A short shaft in a welding arm's wrist passes the drive from a mitre gear to a spur gear. Count from the mitre gear's front end:

- mitre gear, 0 to 16, with its own set screw
- ball bearing 12 × 28 × 8, 16 to 24
- ball bearing 12 × 28 × 8, 46 to 54
- spur gear, 54 to 67.5, to be held endwise

Both gears have a 12 mm bore and a keyway for a 4 × 4 key. The bearings' inner rings are about 17 across, and their outer rings are held in a cartridge. Beyond 67.5 there is room for a low screw head.

The torque reverses, up to 9 N m, at speeds up to 3,000 rpm. Play in the keys shows at the tool. The shaft runs in grease. Each arm has two, so 600 a year.

Endwise clamping must not squeeze the bearings' balls, so the shaft has a Ø16 shoulder from 24 to 46, between the two inner rings. The spur gear is pulled against its bearing's inner ring, and that ring against the shoulder. The outer rings feel nothing.

The shaft is turned from 42CrMo4, 11.99 mm at the seats, so gears and bearings slide on with hardly any play. It ends at 67, half a millimetre inside the spur gear. A washer under an M5 end screw therefore bears on the gear and not on the shaft.

For each gear the shaft has a milled slot, 12 long and 2.5 deep, for a 4 mm key. Slots 4.00 wide would leave a key of 3.97 to 4.00 up to 0.03 mm of play, and the torque reverses. They are therefore milled to 4 P9, 3.958 to 3.988, and drawn at the middle of that, 3.973. The keys are picked at 3.99 or over, so that they are always pressed in. A key of 3.97 could still have 0.018 mm of play. In a gear's keyway 4.00 wide, a key of 3.99 would still have 0.01 mm, so the gears' designers are asked for 4 P9 there too. The gears' bores slide, but their keyways then go over the keys by force. The mitre gear is pressed on with the shaft held at its other end, and the spur gear is drawn on by a nut on a stud in the M5 thread, so that the balls don't feel it. The weakest place is the slot over the M5 thread. Taken as a 9.5 mm bar with a 5 mm hole, it sees about 60 MPa at 9 N m, which is low for this steel even when the torque reverses.

The part in CadQuery (millimetres):

```python
"""Cross shaft."""

from math import radians, tan
import cadquery as cq

LEAD = 0.5
KEYS = {12: (4, 4, 2.5)}  # shaft diameter: key width, key height, depth of the seat
BEARING_6001 = (12, 28, 8)
CROSS_SEAT_Y = -60
MITRE_BACK = 28
CROSS_LENGTH = 67
CROSS_START = 12
SLIP = 0.005  # radial play of a shaft in a bearing or a hub
CROSS_KEYS = [(8, 12), (CROSS_LENGTH - 7, 12)]
KEY_PRESS = 0.027  # how much a slot is narrower than its key of 4: the middle of P9, 3.958 to 3.988
GEAR_SEAT = 6 - CROSS_SEAT_Y
CROSS_SHOULDER = (16, MITRE_BACK + BEARING_6001[2] - CROSS_START, GEAR_SEAT - BEARING_6001[2] - CROSS_START)
CROSS_THREAD = (5, 0.8, 10)  # M5: diameter, pitch, depth


def key_slot(d, middle, length, less=0):
    """A key's seat, on the +x side of a shaft along z."""
    width, height, depth = KEYS[d]
    return (
        cq.Workplane("YZ")
        .workplane(offset=d / 2 - depth)
        .center(0, middle)
        .slot2D(length, width - less, 90)
        .extrude(height)
    )


def tapped_hole(d, pitch, depth, cone=140):
    """A blind tapped hole's cutter, down from the origin."""
    pilot = d - pitch
    drilled = depth + 2 * pitch
    return (
        cq.Workplane("XZ")
        .polyline([
            (0, 0),
            (0, -drilled - pilot / 2 / tan(radians(cone / 2))),
            (pilot / 2, -drilled),
            (pilot / 2, -depth),
            (d / 2, -depth),
            (d / 2, 0),
        ])
        .close()
        .revolve(360, (0, 0), (0, 1))
    )


def make_cross_shaft():
    diameter, bottom, top = CROSS_SHOULDER
    shoulder = (
        cq.Workplane("XY", origin=(0, 0, bottom))
        .circle(diameter / 2)
        .extrude(top - bottom)
        .faces("<Z or >Z")
        .chamfer(LEAD)
    )
    shaft = (
        cq.Workplane("XY")
        .circle(6 - SLIP)
        .extrude(CROSS_LENGTH)
        .faces("<Z or >Z")
        .chamfer(LEAD)
        .union(shoulder)
    )
    for middle, length in CROSS_KEYS:
        shaft = shaft.cut(key_slot(12, middle, length, less=KEY_PRESS))  # tight in width only
    return shaft.cut(tapped_hole(*CROSS_THREAD).translate((0, 0, CROSS_LENGTH)))


result = make_cross_shaft()
```
